The lid of an electronics case has a deep opening through which people reach a sunken panel. One side is already walled; this part walls the other three, so that hands and cables stay off the boards. It is joined to the lid for good, and both are then anodised together.

Datum: x from the existing wall's open face, y from the opening's centre line, z from the lid's top face.
- Lid: 1.5 mm 5052-H32. Opening x 0 to 46, y -63 to 63.
- Existing wall: 122.4 mm wide, 1.5 mm thick, down to z -15.5. At its ends, slits 1.8 mm wide run on to x -3.9.
- The sunken panel's face is at z -16.9; don't touch it.
- Flat lid underside is free from x 46 to 62.
- The lid around the opening takes a 150 N hand.
- 600 a year.

Three separate walls would mean more corners to align and weld, so one strip does it: an end wall with two cheeks folded forward. It is the lid's own alloy and thickness, which suits both the welding and the shared anodising.

The cheeks stand 122.4 mm apart inside, the width of the existing wall, so they spring onto its ends. They reach x -3, past the back of that wall. The strip hangs 14 mm below the lid's sheet and ends level with the existing wall, 1.4 mm above the panel.

No welding jig is needed. A tongue 47 mm long and 1.5 mm high on each cheek rises into the opening's edge and the 1.8 mm slit, which places the part sideways. At the end wall a lap, 96 mm wide and 15 mm deep, folds outward under the lid and takes the spot welds. Slots at the lap's ends let it bend without tearing. At each end of the existing wall a tack from inside ties wall, cheek and lid, because the slits part the wall's ends from the lid beside them and a spring fit alone doesn't join them.

The model, in build123d:

```python
"""Well wall. Lies on the well's end wall, with the cheeks folded down and the weld lap up; the tongues locate it in the lid's slits.

The brief's x is z + 46 here, its y is x, and its z is y - 15.5."""

from build123d import *

HEIGHT = 67
SHEET, RADIUS = 1.5, 1.5
BEND = SHEET + RADIUS
WELL = (46, 126)
WELL_Z = 51.5
RELIEF_W = SHEET + 0.3
WELL_LIP = WELL[1] - 2 * RELIEF_W
WELL_SPAN, WELL_H = WELL_LIP + 2 * SHEET, HEIGHT - SHEET - WELL_Z  # its cheeks spring onto the lip's ends
CHEEK, TONGUE = WELL[0] + SHEET + BEND, 47
WELD_LAP = (96, 15)


def flange(corner, inward, up, length, height):
    """A right-angle bend with its leg; corner is the middle of the outside mould line."""
    with BuildPart() as bent:
        with BuildSketch(Plane(corner, x_dir=inward, z_dir=Vector(inward).cross(Vector(0, 0, up)))):
            with Locations((BEND, BEND)):
                Circle(BEND)
                Circle(RADIUS, mode=Mode.SUBTRACT)
            Rectangle(BEND, BEND, align=Align.MIN, mode=Mode.INTERSECT)
            with Locations((0, BEND)):
                Rectangle(SHEET, height - BEND, align=Align.MIN)
        extrude(amount=length / 2, both=True)
    return bent.part


with BuildPart() as wall:
    with BuildSketch():
        Rectangle(WELL_SPAN - 2 * BEND, WELL_H, align=(Align.CENTER, Align.MIN))
        with Locations((0, WELL_H)):
            Rectangle(WELD_LAP[0] + RELIEF_W, 2 * BEND, mode=Mode.SUBTRACT)
            with GridLocations(WELD_LAP[0] + RELIEF_W, 0, 2, 1):
                SlotOverall(2 * (BEND + RELIEF_W), RELIEF_W, rotation=90, mode=Mode.SUBTRACT)
    extrude(amount=SHEET)
    add(flange((0, WELL_H, 0), (0, -1, 0), 1, *WELD_LAP))
    for side in (-1, 1):
        add(flange((side * WELL_SPAN / 2, WELL_H / 2, SHEET), (-side, 0, 0), -1, WELL_H, CHEEK))
    with Locations((0, WELL_H, SHEET - CHEEK)), GridLocations(WELL_SPAN - SHEET, 0, 2, 1):
        Box(SHEET, SHEET, TONGUE, align=(Align.CENTER, Align.MIN, Align.MIN))

result = wall.part
```
